An equipment cabinet needs its rear opening closed, 100 times a year, by a panel that also lets out the air of an 80 mm fan whose inlet has 16 cm² of open area. The opening is 440 mm wide and 340 mm high between profile bars, each with a slot 8.2 mm wide and 9 mm deep facing inward, and the top bar is fitted last. A hanger for a hand-held control of about 1.5 kg, which hangs 50 mm outside the panel, is bolted on with two M5 screws, 25 mm to each side of the middle and 163 mm above the lower bar.

The bars' slots can hold the panel without screws if the sheet fills them. ABS 8 mm thick does so with 0.2 mm of play, and it is stiff enough to carry the hanger directly.

The panel drops in from above before the top bar goes on. It stands on the floor of the lower slot, 9 mm deep, and enters the side slots by 6 mm and the top one by 5 mm. The 4 mm left above takes heat growth, which is under 1 mm over 30 K. Between the notches it is 452 mm wide, and the side slots' floors are 458 mm apart, so it can slide 3 mm to one side and still enters the other slot by 3 mm. A panel 448 mm wide could slide 5 mm and leave the other slot by 1 mm. The corners are notched to leave room for screws in the bars' ends, which another panel of this shape in the cabinet has to clear; here there are none. The tongues in the top and bottom bars are 438 mm wide. They don't stop the panel sideways, because the side slots run on past the bars' ends.

Warm air gathers at the top, so the outlet lies there: eleven upright slots of 45 × 8 mm, centred 300 mm up. They give 38 cm², more than twice the inlet. The hanger's holes are 5.5 mm. All features lie in one flat outline, so a CNC router cuts the piece with no tool of its own. A laser won't do: it melts the edges of ABS this thick, which must slide in a slot with 0.2 mm of play, and the fumes are poisonous.

The model, in CadQuery:

```python
"""Rear panel."""

import cadquery as cq

CLEARANCE = {2.5: 2.9, 3: 3.4, 4: 4.5, 5: 5.5, 6: 6.6, 8: 9.0, 10: 11.0, 12: 13.0}
BASE_H = 352
CABINET_W = 500
FLOOR_T = 10
HIGH_T = 8
HIGH_Z = 770
FLOOR_TOP = BASE_H + FLOOR_T
BAR = 30
SLOT_FLOOR = 6
HALF = BAR / 2
CROSS_L = CABINET_W - 2 * BAR
HIGH_POST = HIGH_Z - HIGH_T - FLOOR_TOP
END_PANEL_T = 8
END_PANEL_GRIP = 5
END_PANEL_SIDE_GRIP = 6  # the side slots are 9 deep, so 3 are left when the panel slides to one side
HANGER_FOOT = 545


def end_panel_outline(opening):
    """Stands on the floor of the lower rail's slot; the notched corners leave room for end screws, where the rails have them. y = 0 is the top of that rail."""
    x, wide, g, low = CROSS_L / 2 - 1, CROSS_L / 2 + END_PANEL_SIDE_GRIP, END_PANEL_GRIP, SLOT_FLOOR - HALF
    side = [(x, low), (x, 1), (wide, 1), (wide, opening - 1), (x, opening - 1), (x, opening + g)]
    return cq.Workplane("XY").polyline(side + [(-u, v) for u, v in side[::-1]]).close()


REAR_PANEL_HOLES = [(s * 25, HANGER_FOOT + 10 - FLOOR_TOP - BAR) for s in (-1, 1)]

result = (
    end_panel_outline(HIGH_POST - 2 * BAR)
    .pushPoints([(18 * i, 300) for i in range(-5, 6)])  # air outlet
    .slot2D(45, 8, 90)
    .pushPoints(REAR_PANEL_HOLES)
    .circle(CLEARANCE[5] / 2)
    .extrude(END_PANEL_T)
)
```
